This piece carries the brake caliper of a sweeper's steered front wheel and passes the braking force to the steering knuckle. Measured from the wheel's axis, the caliper's two M10 screws sit 100 mm ahead, 30 mm above and 30 mm below. The knuckle's outer face is 50.8 mm wide and 82 mm high, centred on the axis, and a 38.1 mm spindle collar stands out of it. A 70 mm hub turns just outside. Full braking gives 600 N m, with the pads acting at 85 mm radius, 69 mm outside the knuckle's face. It lives in road spray; two per machine make 300 a year.

The bracket is two flat plates, laser-cut from S355, each 9.53 mm thick, welded to each other and to the knuckle.

A 38.4 mm hole fits over the spindle collar and centres the outer plate before welding. Round it the outline has a 32 mm radius, and from there it widens to two 15 mm ears with 11 mm holes for the caliper's screws.

At 85 mm radius, 600 N m is 7.1 kN. The plates leave the knuckle 25 mm ahead of the axis, so the lever is 60 mm and the moment 0.42 kN m. Both are 71 mm deep there, and the stress is about 26 MPa. The pads also twist the bracket. The outer plate alone, with its middle 64 mm from them, would be twisted with 0.45 kN m: about 230 MPa in shear, 12% past the 205 MPa at which S355 yields in shear. Its outer face is left flat because the hub turns 2 mm from it, so the second plate, of the same outline, lies on its back, from the knuckle's front face to the ends of the ears. It is welded all round and to the knuckle, where a gap of 0.5 mm lets it go on easily and is bridged by the weld. The pads sit 69 mm outside the middle of the pair, which makes the twist 0.49 kN m. Each plate takes half of it, at about 124 MPa, or 60% of yield.

The designer of the front corner is asked to fit the caliper with M10 x 35 screws, 10 mm longer than one plate would need. They reach 16 mm into the caliper.

CAD program (FreeCAD, mm):

```python
"""Caliper bracket. x points rearward and z outward along the wheel's axis; z = 0 is the wheel's middle plane, 73.5 mm outside the knuckle's face."""

import math
import FreeCAD as App
import Part
from FreeCAD import Vector

PLATE_10 = 9.53
CLEAR = {3: 3.4, 4: 4.5, 5: 5.5, 6: 6.6, 8: 9, 10: 11, 12: 13.5}
CALIPER_FACE = -64
CALIPER_BOLTS = [(-100, -30), (-100, 30)]
KNUCKLE, WELD_GAP = 50.8, 0.5  # width of the knuckle; the gap between its front face and the back plate, which the weld bridges


def lobes(circles):
    """The outline that runs anticlockwise round circles (u, v, radius)."""
    runs = []
    for (u0, v0, r0), (u1, v1, r1) in zip(circles, circles[1:] + circles[:1]):
        heading = math.atan2(v1 - v0, u1 - u0) - math.asin((r1 - r0) / math.hypot(u1 - u0, v1 - v0))
        out = Vector(math.sin(heading), -math.cos(heading), 0)
        runs.append((heading, Vector(u0, v0, 0) + out * r0, Vector(u1, v1, 0) + out * r1))
    edges = []
    for (heading, start, end), (turned, onward, _), (u, v, r) in zip(runs, runs[1:] + runs[:1], circles[1:] + circles[:1]):
        edges.append(Part.LineSegment(start, end).toShape())
        halfway = heading + (turned - heading) % (2 * math.pi) / 2
        middle = Vector(u + r * math.sin(halfway), v - r * math.cos(halfway), 0)
        edges.append(Part.Arc(end, middle, onward).toShape())
    return Part.Face(Part.Wire(edges))


def slab(face, start, end):
    """Extrudes a face in the xy plane along z, from start to end."""
    return face.translated(Vector(0, 0, start)).extrude(Vector(0, 0, end - start))


def through(d, spots, reach=200):
    """Cutters for holes at (x, y), through all that lies within reach of the middle plane."""
    return [Part.makeCylinder(d / 2, 2 * reach, Vector(x, y, -reach)) for x, y in spots]


def caliper_ear():
    return lobes([(0, 0, 32), (*CALIPER_BOLTS[1], 15), (*CALIPER_BOLTS[0], 15)])


back = slab(caliper_ear(), CALIPER_FACE - 2 * PLATE_10, CALIPER_FACE - PLATE_10)  # the back plate, which takes half the twist
back = back.common(Part.makeBox(200, 200, 200, Vector(-KNUCKLE / 2 - WELD_GAP - 200, -100, -200)))  # it ends ahead of the knuckle
piece = slab(caliper_ear(), CALIPER_FACE - PLATE_10, CALIPER_FACE).fuse(back).removeSplitter()
piece = piece.cut(through(38.4, [(0, 0)]) + through(CLEAR[10], CALIPER_BOLTS))

result = piece.removeSplitter()
Part.show(result)
```
